- Spilt wax leaves a heated plate through eight 4 mm drains. Below each, this part leads the drips clear of the plate's electric heater and lets them fall into a drawer.
- Datum: the plate's underside.
- Each drain widens there to a hole 6.4 mm across and 6 mm deep.
- The heater is a mat 1.5 mm thick, with a 16 mm opening round each of four drains; the centres of the other four lie 11 mm beyond its edge. Drips should let go at least 10 mm below it.
- The drawer's guides begin 27 mm below the datum.
- The plate is at 50 to 75 °C. Paraffin sets at about 55 °C, so the part has to stay nearly as warm as the plate.
- No load but its own weight.
- 16,000 a year.

A plain piece of tube does this job: 6.35 mm outside, 1.2 mm wall, 20 mm long, sawn from 6063 aluminium.

- **Fit:** it enters the 6.4 mm hole with 0.05 mm to spare, which leaves room for a film of glue.
- **Bore:** 3.95 mm, practically the drain's 4 mm, so there is hardly a step for wax to collect on.
- **Length:** 6 mm sits in the plate and 14 mm hangs out. The drip lets go 12.5 mm below the heater and 13 mm above the drawer's guides.
- **Warmth:** aluminium carries the plate's heat to the tip. With 19.4 mm² of metal and 50 K above the room, the drop is about 10 x 0.02 x 0.014² / (2 x 200 x 19.4e-6) x 50 = 0.3 K, so wax that is liquid on the plate stays liquid here.

Tumbling removes the saw's burrs, which would narrow the bore and hold drips.

CAD program (OpenSCAD, mm):

```openscad
// Drain spout, upright as fitted. z = 0 is its lower end, 14 mm below the plate's underside.

$fn = 96;

eps = 0.01;
spout = [6.35, 1.2, 20];  // outer diameter, wall, length

difference() {
    cylinder(d = spout[0], h = spout[2]);
    translate([0, 0, -eps])
        cylinder(d = spout[0] - 2 * spout[1], h = spout[2] + 2 * eps);
}
```
